We need a nut that closes the three-jawed hub of a timing pulley on a motor shaft. It is tightened to 60 N m with an open spanner and may be undone many times.

Counting from the hub's end at the motor side: the nose starts at 39.6 mm across and widens by 3° a side to 6.5; an M42 x 1.5 thread follows and ends at 18.5. At 21.7 a 50 mm lip on the pulley begins. The motor's face is 5 mm the other way, and the nut must not touch it.

The nut is already on the hub when the pulley is pushed over the shaft, so it has to pass the shaft's key, whose corners reach a radius of 19.55. Oil mist; 1,200 a year.

The nut must squeeze the nose as it screws on, and its small end must still pass the key. The mouth is therefore a 3° cone of radius 19.85 mm, 0.3 mm outside the key's corners. The cone is only 4 mm long and ends short of the hub's thread, so the nut can still draw up by about 1.5 mm. That closes the jaws by 1.5 x tan 3° = 0.08 mm all round, more than the play of a ground shaft in its bore. But at 3° an error of 0.1 mm in diameter shifts the grip by 0.95 mm: at a general ±0.3 mm the nut could run out of travel before it grips. The cone is therefore held to ±0.03 mm in diameter, measured over the zinc, and the pulley's designer is asked for the same on the nose; together that takes at most 0.6 mm of the 1.5. The other 0.9 mm still closes the jaws by 0.9 x tan 3° = 0.05 mm all round.

The nut is 19 mm long. Starting 1 mm along the hub, it stays clear of the motor's face and has 1.7 mm left before the pulley's lip. A 46 mm hexagon, 12 mm long, takes the spanner, and a 51 mm round collar backs the rest of the thread.

42CrMo4 resists wear of cone and thread over many tightenings. Cone and thread are turned in one chucking so that the jaws close evenly. A turned thread can't be cut full up to the cone's step, and the hub's thread would jam there before the nut had drawn up. So the tool runs out in a groove 42.5 mm across, from 4 to 7 mm behind the mouth; 12 mm of thread remain, and 1.75 mm of wall under the hexagon's flats. The hexagon is milled, and zinc protects it.

CAD program (FreeCAD, mm):

```python
"""Clamp nut. Z = 0 is its small end, 1 mm along the hub; Z runs toward the pulley's teeth."""

import math
import FreeCAD as App
import Part
from FreeCAD import Vector

LEAD_IN = 0.5
COLLET_THREAD = 42
NOSE_D = 39.6
NOSE_TAPER = 3
NUT_FROM, NUT_L, NUT_AF, NUT_HEX_L, NUT_CORNER_D, NUT_COLLAR_D = 1, 19, 46, 12, 52, 51


def tan(degrees):
    return math.tan(math.radians(degrees))


def half_section(points):
    """A section to revolve about Z, from (r, z) corners. It lies on YZ, so that the seam falls on a flat."""
    corners = [Vector(0, r, z) for r, z in points]
    return Part.Face(Part.makePolygon(corners + corners[:1]))


NUT_CONE_L = 4  # ends short of the collet's thread, so that the nut can draw up
RUNOUT_D, RUNOUT_L = 42.5, 3  # groove between cone and thread, where the threading tool runs out
NUT_MOUTH_R = NOSE_D / 2 + NUT_FROM * tan(NOSE_TAPER)  # the cone is held to +-0.03 in diameter, over the zinc
NUT_CHAMFER = (NUT_CORNER_D - NUT_AF) / 2 * tan(30)
NUT_BORE = [(COLLET_THREAD / 2, NUT_L), (COLLET_THREAD / 2, NUT_CONE_L + RUNOUT_L), (RUNOUT_D / 2, NUT_CONE_L + RUNOUT_L), (RUNOUT_D / 2, NUT_CONE_L),
            (NUT_MOUTH_R + NUT_CONE_L * tan(NOSE_TAPER), NUT_CONE_L), (NUT_MOUTH_R, 0)]
NUT_OUTSIDE = [(NUT_AF / 2 - 0.2, 0), (NUT_CORNER_D / 2, NUT_CHAMFER), (NUT_CORNER_D / 2, NUT_HEX_L - 1), (NUT_COLLAR_D / 2, NUT_HEX_L),
               (NUT_COLLAR_D / 2, NUT_L - LEAD_IN), (NUT_COLLAR_D / 2 - LEAD_IN, NUT_L)]

nut = half_section(NUT_OUTSIDE + NUT_BORE).revolve(Vector(0, 0, 0), Vector(0, 0, 1), 360)

hex_r = NUT_AF / 2 / math.cos(math.radians(30))
hex_corners = [Vector(hex_r * math.cos(math.radians(a)), hex_r * math.sin(math.radians(a)), 0) for a in range(0, 360, 60)]
hexagon = Part.Face(Part.makePolygon(hex_corners + hex_corners[:1])).extrude(Vector(0, 0, NUT_HEX_L))
nut = nut.cut(Part.makeCylinder(NUT_CORNER_D, NUT_HEX_L).cut(hexagon))

result = nut
Part.show(result)
```
